Design the stern closure of an underwater vehicle's dry hull. Everything electrical enters through it, and the instrument tray hangs on it, so it comes off often.

From the hull's axis and end face:
- The hull's end is 206 mm across, with a 184 mm bore that has a lead-in. Eight M4 threads, 19.2 mm deep, lie on a 195 mm circle, the first at 22.5°. A 5 mm dowel stands 17 mm out at the top of that circle.
- Twenty M10 fittings with 16 mm hexagons and their own O-rings: four rows of four at 32 mm pitch, and one each 72 mm above, below, left and right of the axis. Shanks are 20 mm, nuts 5.
- Inside, four M4 studs at x ±64, z ±37, and three M4 screws at x 0 and ±32, 34 mm below the axis, each reach 6 mm in.
- Outside, four M6 × 10 studs on the 195 mm circle, at 42, 138, 222 and 318°.
- 1 MPa outside; heat from the three-screw bar must reach the water.
- Removed with hand tools only.
- One a year.

Strength, heat flow and a good sealing surface all point to 6061-T6. The disc and its spigot are turned, and the holes are then milled.

The 12 mm floor carries 1.24 × 92² / 12² = 73 MPa at depth, or about 107 between ports, where 21.8 of each 32 mm remains. That is under half of yield, and the fittings still have room for their nuts.

I seal on the spigot, not the face, so screw tension does not matter. The spigot is 183.8 mm across and 18 long, with two grooves that squeeze 3 mm O-rings by 0.65. The inner groove ends 15 mm down, so M4 × 30 screws, which reach 18 mm past the floor, bite before the rings do and draw them in. Three tapped M4 holes on the same circle let those screws push the lid off again.

The spigot is hollowed to 168 mm, which clears the outermost nuts. Threads for the tray are blind, 7.5 deep, so they cannot leak. A 5.2 mm hole for the dowel lets the lid fit one way only.

CAD program (build123d, mm):

```python
"""Lid. The hull's end face is z = 0, with z outward along the axis; y is up, where the brief has z."""

import math
from build123d import *

CLEAR = {3: 3.4, 4: 4.5, 5: 5.5, 6: 6.6, 10: 10.2}
HULL_BORE, SPIGOT_D = 184, 183.8
SEAL_GROOVE_W = 4
SEAL_GROOVE_H = 2.35
LID_D = 214
LID_T = 12
LID_SPIGOT_L, LID_ROOM_D, LID_GROOVES = 18, 168, (4, 11)
LID_SCREWS = 8
LID_SCREW_R = 97.5
on_screw_circle = lambda *angles: [(LID_SCREW_R * math.cos(math.radians(angle)), LID_SCREW_R * math.sin(math.radians(angle))) for angle in angles]
LID_SEATS = on_screw_circle(*[360 * (k + 0.5) / LID_SCREWS for k in range(LID_SCREWS)])
JACK_SEATS = on_screw_circle(0, 120, 240)  # tapped M4: three of the lid's screws push it off here
DOWEL_SEAT = (0, LID_SCREW_R)
DOWEL_BORE = 5.2
GUARD_SEATS = on_screw_circle(42, 138, 222, 318)  # two bars behind the plugs and leads, which are the lid's handles too
LID_PITCH, LID_RIM_PORT = 32, 72  # twenty M10 ports: four rows, from the bottom, and one beyond each side
LID_ROWS = [[((column - 1.5) * LID_PITCH, (row - 1.5) * LID_PITCH) for column in range(4)] for row in range(4)]
SWITCH_PORT, DEPTH_PORT, JAW_CAMERA_PORT, CLAW_CAMERA_PORT = (0, LID_RIM_PORT), (0, -LID_RIM_PORT), (-LID_RIM_PORT, 0), (LID_RIM_PORT, 0)
LID_PORTS = [port for row in LID_ROWS for port in row] + [SWITCH_PORT, DEPTH_PORT, JAW_CAMERA_PORT, CLAW_CAMERA_PORT]
RING_SEATS = [(a * 64, b * 37) for b in (1, -1) for a in (-1, 1)]
SPACER_STUD = 6
DECK_Z = -22
BRIDGE_SEATS = [(column * LID_PITCH, DECK_Z - 12) for column in (-1, 0, 1)]
ON_FLOOR = (Align.CENTER, Align.CENTER, Align.MIN)


def half_section(points, blend=0):
    """The half section of a round piece through points (r, z); (r, z, radius) is reached on an arc, clockwise if positive. blend rounds the rim of its top end."""
    with BuildSketch(Plane.XZ) as face:
        with BuildLine():
            for start, end in zip(points, points[1:] + points[:1]):
                if len(end) == 3:
                    RadiusArc(start[:2], end[:2], end[2])
                else:
                    Line(start[:2], end)
        make_face()
        if blend:
            fillet(face.vertices().group_by(Axis.Y)[-1].sort_by(Axis.X)[-1], blend)
    return face.sketch


def seal_groove(start):
    """A groove in a spigot, from start below its shoulder, walked toward the shoulder."""
    floor = HULL_BORE / 2 - SEAL_GROOVE_H
    return [(SPIGOT_D / 2, -start - SEAL_GROOVE_W), (floor, -start - SEAL_GROOVE_W), (floor, -start), (SPIGOT_D / 2, -start)]


rim, spigot = LID_D / 2, SPIGOT_D / 2
grooves = [point for start in LID_GROOVES[::-1] for point in seal_groove(start)]
with BuildPart() as lid:
    revolve(half_section([
        (0, 0), (LID_ROOM_D / 2, 0), (LID_ROOM_D / 2, -LID_SPIGOT_L), (spigot - 1, -LID_SPIGOT_L), (spigot, 1 - LID_SPIGOT_L), *grooves,
        (spigot, 0), (rim, 0), (rim, LID_T - 1), (rim - 1, LID_T), (0, LID_T)]), Axis.Z)
    with Locations(*LID_PORTS):
        Hole(CLEAR[10] / 2)
    with Locations(*LID_SEATS):
        Hole(CLEAR[4] / 2)
    with Locations(*JACK_SEATS):
        Hole(4 / 2)
    with Locations(*GUARD_SEATS):
        Hole(6 / 2)
    with Locations(DOWEL_SEAT):
        Hole(DOWEL_BORE / 2)
    with Locations(*RING_SEATS, *BRIDGE_SEATS):
        Cylinder(4 / 2, SPACER_STUD + 1.5, align=ON_FLOOR, mode=Mode.SUBTRACT)

result = lid.part
```
